This contact makes and breaks up to 63 A at 230 V AC by landing on a fixed contact 3.6 mm across, pressed with up to 8.5 N. It is fastened for good in a 2 mm hole through a 1.5 mm brass bridge, centred 2.5 mm from the bridge's end, and its working face must stand 0.5 mm above the bridge. Behind it a second bridge comes within 3.2 mm at full stroke and carries the same contacts. The switch should last about 3,000 changeovers without service, and 400,000 contacts are needed a year.

The face must survive arcs without welding shut, and pass current at only 8.5 N. Silver-nickel does both. Its powder is pressed, sintered and drawn into wire, and the wire is cold-headed into a small rivet, ductile enough to be closed in the bridge, so silver is spent only at the ends of the bridge.

The head is 3.2 mm across, 0.2 mm smaller all round than the fixed contact, so it still lands fully when the bridge sits slightly off. Its face is domed by 0.1 mm, so that it touches near the middle even if the bridge tilts.

The shank is 1.9 mm, enters the 2 mm hole freely and swells to fill it when riveted. The closed tail is 2.6 mm across and 0.4 mm high. Two tails facing each other still leave 2.4 mm of the 3.2 mm between the bridges.

CAD program (FreeCAD, mm):

```python
"""Moving contact."""

import math

import FreeCAD as App
import Part
from FreeCAD import Vector

MOVING_TIP_D = 3.2
TIP_H = 0.5
TIP_DOME = 0.1
TIP_SHANK = 1.9
TIP_TAIL_D = 2.6
TIP_TAIL_H = 0.4
BRIDGE_T = 1.5
head_d = MOVING_TIP_D
grip = BRIDGE_T
tail_d = TIP_TAIL_D
tail_h = TIP_TAIL_H

# A domed contact rivet; its shank swells to fill the hole
rim = Vector(head_d / 2, 0, TIP_H - TIP_DOME)
top = Vector(0, 0, TIP_H)
dome_r = ((head_d / 2) ** 2 + TIP_DOME ** 2) / (2 * TIP_DOME)
mid_x = head_d / 4
mid = Vector(mid_x, 0, TIP_H - dome_r + math.sqrt(dome_r ** 2 - mid_x ** 2))

outline = Part.makePolygon([top, Vector(0, 0, 0), Vector(head_d / 2, 0, 0), rim])
dome = Part.Arc(rim, mid, top).toShape()
profile = Part.Face(Part.Wire(outline.Edges + [dome]))
rivet = profile.revolve(Vector(0, 0, 0), Vector(0, 0, 1), 360)

for d, z, length in ((TIP_SHANK, 0, grip), (tail_d, -grip, tail_h)):
    rivet = rivet.fuse(Part.makeCylinder(d / 2, length, Vector(0, 0, z - length)))

result = rivet.removeSplitter()
Part.show(result)
```
